The cabin of a toy buggy needs a roof panel that a child can lean on with 50 N. It rests on two cross-bars of the cage, 50 mm apart, and covers the side rails, which are 3.6 mm thick, with centres 33 mm from the mid-plane and tops 0.1 mm below those of the cross-bars. A roof rack stands on it. Taking the front cross-bar as datum, the rack's four posts pass through at ±27.5 mm, at 0 and 50 mm. Each post is 4.4 mm thick below a 6.2 mm shoulder, and the shoulder sits 3.2 mm above the cross-bars. Screws from below pull the posts down. A lamp carrier begins 5.8 mm ahead of the front posts. The panel is in full view, and 100,000 are needed a year.

A hand's 50 N spread between the cross-bars bends the panel with 50 × 50 / 8 = 313 N·mm. A top 1.2 mm thick and 65 mm wide would see 20 MPa by itself. The turned-down rim stiffens it, but takes more stress: leaving out the raised strips, the whole section has a second moment of 25 mm⁴, and the rim's lower edge, 2.5 mm from the neutral axis, sees 313 × 2.5 / 25 = 31 MPa. ABS yields at about 40 MPa, so it bears that, and it comes out of the mould in its final colour.

The panel is a shallow tray, 70 × 61 mm and 3.2 mm high. Its edges slope in toward the top, so it leaves a two-plate mould freely. It stops 5 mm ahead of the front posts, clear of the lamp carrier.

Four 7 mm bosses fill the height between shoulder and cross-bar, so the screws clamp solid plastic and don't dish the top. Their 4.6 mm holes let the posts through with 0.1 mm a side. Three raised strips, 0.5 mm high, break up the flat top.

The part in FreeCAD (millimetres):

```python
"""Roof. Forward is -y; the front cross-bar lies at y = -9, and the tops of the cross-bars at z = 149.4."""

import math
import FreeCAD as App
import Part
from FreeCAD import Vector

WALL = 1.2
DRAFT = 1
HEADER_Y = (-9, 41)
ROOF_SCREW_X = 27.5
ROOF_X, ROOF_Y, ROOF_Z, ROOF_H = 35, (-14, 47), 149.4, 3.2


def post(x, y, z0, z1, d, draft=DRAFT):
    """A round boss or core pin, d across at z0 and narrowing toward z1."""
    h = abs(z1 - z0)
    base, axis = Vector(x, y, z0), Vector(0, 0, z1 - z0)
    if draft:
        return Part.makeCone(d / 2, d / 2 - h * math.tan(math.radians(draft)), h, base, axis)
    return Part.makeCylinder(d / 2, h, base, axis)


def pad(xs, ys, z0, z1, r, draft=DRAFT):
    """A block that spans xs and ys at z0 and narrows toward z1."""
    inset = (z1 - z0) * math.tan(math.radians(draft))
    # a wedge narrows along y, so it is drawn lying down and then stood up
    block = Part.makeWedge(xs[0], z0, -ys[1], -ys[1] + inset, xs[0] + inset,
                           xs[1], z1, -ys[0], -ys[0] - inset, xs[1] - inset)
    block.rotate(Vector(0, 0, 0), Vector(1, 0, 0), 90)
    corners = [e for e in block.Edges if abs(e.Vertexes[0].Z - e.Vertexes[-1].Z) > 0.1]
    return block.makeFillet(r, corners)


def around(middle, half):
    return middle - half, middle + half


def roof_screws():
    return [(s * ROOF_SCREW_X, y) for s in (1, -1) for y in HEADER_Y]


def rounded_rectangle(width, depth, r, middle):
    """A wire in a level plane, centred on middle."""
    dx, dy = width / 2 - r, depth / 2 - r
    arcs = [Part.makeCircle(r, middle + Vector(sx * dx, sy * dy, 0), Vector(0, 0, 1), 90 * i, 90 * i + 90)
            for i, (sx, sy) in enumerate(((1, 1), (-1, 1), (-1, -1), (1, -1)))]
    edges = []
    for i, arc in enumerate(arcs):
        edges += [Part.makeLine(arcs[i - 1].Vertexes[-1].Point, arc.Vertexes[0].Point), arc]
    return Part.Wire(edges)


def roof_body(thin):
    sections = []
    for z, narrower in ((0, 0), (1, 0.03), (2.1, 0.7), (ROOF_H, 2.4)):
        sections.append(rounded_rectangle(
            2 * (ROOF_X - narrower - thin),
            ROOF_Y[1] - ROOF_Y[0] - 2 * (1.4 * narrower + thin),
            4 - thin,
            Vector(0, sum(ROOF_Y) / 2, ROOF_Z + z * (1 - thin / ROOF_H))))
    return Part.makeLoft(sections, True, True)


top = ROOF_Z + ROOF_H
roof = roof_body(0).cut(roof_body(WALL))
pads = [pad(around(x, 4), (ROOF_Y[0] + 10, ROOF_Y[1] - 10), top, top + 0.5, 2, 35) for x in (-14, 0, 14)]
posts = [post(x, y, top - 1, ROOF_Z + 0.05, 7) for x, y in roof_screws()]
roof = roof.fuse(pads + posts).removeSplitter()
roof = roof.cut([post(x, y, ROOF_Z, top + 1, 4.6, 0) for x, y in roof_screws()]).removeSplitter()

result = roof
Part.show(result)
```
